- Catches balls that drop from a net and rolls them into a ball launcher's sump. Folds up for packing.
- The same piece must serve on the robot's left and right, turned by 180°.
- Datum: the hinge axis and its middle; x runs outward.
- Hinge: a 6 mm pin at one end and a 6 mm knurled torque-hinge shaft at the other, in pockets 13.2 mm wide at ±125 mm along the axis. The torque hinge holds 2.2 N m.
- The sump's side is at x = 35. Its floor there lies at least 67 mm below the axis.
- Stops: two blocks, 110.5 to 116 mm either side of the middle, reaching up to 51.5 mm below the axis. Their outer faces are at x = 38.5 at the top and lean 2.6° from upright, further out toward the bottom.
- Balls fall as far out as x = 620. They are 40 mm across; 200 may lie here, 5.3 N.
- The net's hem is tied along one long side and the outer end with 20 mm straps.
- 4,000 a year, indoors.

Balls must roll home from 620 mm out, so the tray reaches out to 640 mm and its floor falls all the way: from 11.5 mm below the axis at the tip to about 66 mm at the root, just above the sump's floor. It hangs open 1.6° tip-up, which adds to the slope.

ABS is moulded with 2.8 mm walls and 3° of draft. The room inside is 230 mm wide, and a flat rim of 16 mm stiffens the edge.

Two hollow arms carry the hinge. Their bores are drilled to 5.95 mm after moulding, so that pin and knurled shaft grip. The open tray leans the ends of its side walls on the stops, so the torque hinge's friction needn't hold up the balls.

Strap slots of 26 × 5 mm run along both long sides, though each tray uses one. That lets a single mould make left and right. A raised hollow grip at the tip gives the hand a hold.

The model, in FreeCAD:

```python
"""Tray."""

import math
import FreeCAD as App
import Part
from FreeCAD import Vector

WALL = 2.5
DRAFT = 1
SUMP_X = 160
TRAY_TIP = 640
TRAY_HALF = 115
TRAY_RIM = 16
TRAY_WALL = 2.8
HINGE_X = 125
HINGE_Z = -8.5
HINGE_PIN = 6
ARM_Y = 125
ARM_W = 12
TRAY_ROOT = SUMP_X - HINGE_X + 1
TRAY_FLOOR = [(TRAY_ROOT - 20, -67.5), (195, -57.5), (TRAY_TIP, -11.5)]
TRAY_SLOTS, TIP_SLOTS, TRAY_NOTCH = [70 + 104 * k for k in range(6)], (-82, 82), (7, -52, -19)
rim = -HINGE_Z


def tan(angle):
    return math.tan(math.radians(angle))


def outline(points, radius=0):
    """A closed wire through the points, with its corners rounded."""
    if not radius:
        return Part.makePolygon(points + points[:1])
    arcs = []
    for before, corner, after in zip(points[-1:] + points[:-1], points, points[1:] + points[:1]):
        a = (before - corner).normalize()
        b = (after - corner).normalize()
        half = a.getAngle(b) / 2
        reach = radius / math.tan(half)
        middle = corner + (a + b).normalize() * (radius / math.sin(half) - radius)
        arcs.append((corner + a * reach, middle, corner + b * reach))
    edges = []
    for i, (start, middle, end) in enumerate(arcs):
        edges.append(Part.LineSegment(arcs[i - 1][2], start).toShape())
        edges.append(Part.Arc(start, middle, end).toShape())
    return Part.Wire(edges)


def across(points, start, end, radius=0):
    """A profile in x and z, drawn out along y."""
    wire = outline([Vector(x, start, z) for x, z in points], radius)
    return Part.Face(wire).extrude(Vector(0, end - start, 0))


def oblong(x0, x1, y0, y1, start, end, draft, radius=0):
    """A block drawn out from start to end, where it is smaller by the draft."""
    (x0, x1), (y0, y1) = sorted((x0, x1)), sorted((y0, y1))
    wires = []
    for z, d in ((start, 0), (end, abs(end - start) * tan(draft))):
        corners = [(x0 + d, y0 + d), (x1 - d, y0 + d), (x1 - d, y1 - d), (x0 + d, y1 - d)]
        wires.append(outline([Vector(x, y, z) for x, y in corners], radius - d if radius else 0))
    return Part.makeLoft(wires, True, True)


def slot(centre, long, wide, angle=0):
    r = wide / 2
    s = long / 2 - r
    wire = Part.Wire([
        Part.LineSegment(Vector(-s, -r, 0), Vector(s, -r, 0)).toShape(),
        Part.Arc(Vector(s, -r, 0), Vector(s + r, 0, 0), Vector(s, r, 0)).toShape(),
        Part.LineSegment(Vector(s, r, 0), Vector(-s, r, 0)).toShape(),
        Part.Arc(Vector(-s, r, 0), Vector(-s - r, 0, 0), Vector(-s, -r, 0)).toShape(),
    ])
    solid = Part.Face(wire).extrude(Vector(0, 0, WALL + 1))
    solid.Placement = App.Placement(Vector(centre[0], centre[1], rim - WALL), App.Rotation(Vector(0, 0, 1), angle))
    return solid


def tray_body(grow):
    """The room in a tray, from the hinge's axis."""
    body = oblong(0, TRAY_TIP - TRAY_RIM + grow, -TRAY_HALF - grow, TRAY_HALF + grow, rim + 1, -90, 3, 12 + grow)
    floor = [(x, z - grow) for x, z in TRAY_FLOOR]
    side = floor + [(TRAY_TIP, rim + 1 - grow), (floor[0][0], rim + 1 - grow)]
    body = body.common(across(side, -150, 150)).Solids[0]
    floors = [f for f in body.Faces
              if abs(f.CenterOfMass.y) < 1 and f.CenterOfMass.x > TRAY_ROOT and f.CenterOfMass.z < -20]
    edges = [e for f in floors for e in f.Edges
             if abs(e.CenterOfMass.y) > 1 or e.CenterOfMass.x > TRAY_TIP / 2]
    return body.makeFillet(5 + grow, edges)


def tray_grip(inset):
    grip = oblong(TRAY_TIP - 34 + inset, TRAY_TIP - 15 - 0.7 * inset, inset - 52, 52 - inset,
                  -18.5, 9 - HINGE_Z - inset, DRAFT)
    grip = grip.makeFillet(8 - inset, [e for e in grip.Edges if e.BoundBox.XLength > 10 and e.CenterOfMass.z > 0])
    if not inset:
        grip = grip.makeFillet(3, [e for e in grip.Edges if e.BoundBox.XLength < 5 and e.CenterOfMass.z > -17.5])
    return grip


def tray_notches():
    """The rounded reliefs in the ends of the walls; a slide forms each."""
    deep, low, high = TRAY_NOTCH
    notch = [(-60, low - 4), (TRAY_ROOT + deep, low), (TRAY_ROOT + deep, high), (-60, high + 4)]
    return [across(notch, s * (TRAY_HALF - 6), s * (TRAY_HALF + 3), 5) for s in (-1, 1)]


edge = TRAY_HALF + TRAY_RIM
tray = oblong(0, TRAY_TIP, -edge, edge, rim - WALL, rim, DRAFT, 22)
tray = tray.fuse(tray_body(TRAY_WALL))
tray = tray.cut(tray_body(0))

# the root face leans by the draft
tray = tray.cut(across([
    (-10, -100),
    (TRAY_ROOT + (rim + 100) * tan(DRAFT), -100),
    (TRAY_ROOT + (rim - 20) * tan(DRAFT), 20),
    (-10, 20),
], -150, 150))

above_floor = [(x, z - 1) for x, z in TRAY_FLOOR[1:]] + [(TRAY_TIP, 30), (TRAY_FLOOR[1][0], 30)]
tray = tray.fuse(tray_grip(0).common(across(above_floor, -60, 60)))
tray = tray.cut(tray_grip(WALL))

arm = [(-7.5, rim), (-7.55, rim - WALL), (-7.4, -3), (-4, -6.5), (25, -9.5), (TRAY_ROOT + 15, -9.5),
       (TRAY_ROOT + 18, rim - WALL), (TRAY_ROOT + 18, rim)]
for y in (-ARM_Y, ARM_Y):
    section = outline([
        Vector(-10, y + s * (ARM_W / 2 - 0.2 - lean), z)
        for s, lean, z in ((-1, 0.25, -11), (1, 0.25, -11), (1, 0, rim - WALL),
                           (1, 0.05, rim), (-1, 0.05, rim), (-1, 0, rim - WALL))
    ])
    tray = tray.fuse(across(arm, -150, 150).common(Part.Face(section).extrude(Vector(80, 0, 0))))
    for x in (TRAY_ROOT + 1, TRAY_ROOT + 12):  # webs to the wall
        tray = tray.fuse(oblong(x, x + WALL, math.copysign(TRAY_HALF + 1, y), y, rim - 1, -9, DRAFT))
    tray = tray.cut(oblong(9, TRAY_ROOT + 20, y - 3.2, y + 3.2, -12, rim - WALL, DRAFT))
    tray = tray.cut(oblong(-4, 6, y - 2.2, y + 2.2, rim, -3.6, DRAFT))

slots = [slot((x, s * (TRAY_HALF + 8.5)), 26, 5) for x in TRAY_SLOTS for s in (-1, 1)]
slots += [slot((TRAY_TIP - 7.5, y), 26, 5, 90) for y in TIP_SLOTS]
for tool in slots + tray_notches():
    tray = tray.cut(tool)

tray = tray.cut(Part.makeCylinder((HINGE_PIN - 0.05) / 2, 300, Vector(0, -150, 0), Vector(0, 1, 0)))

result = tray.removeSplitter()
Part.show(result)
```
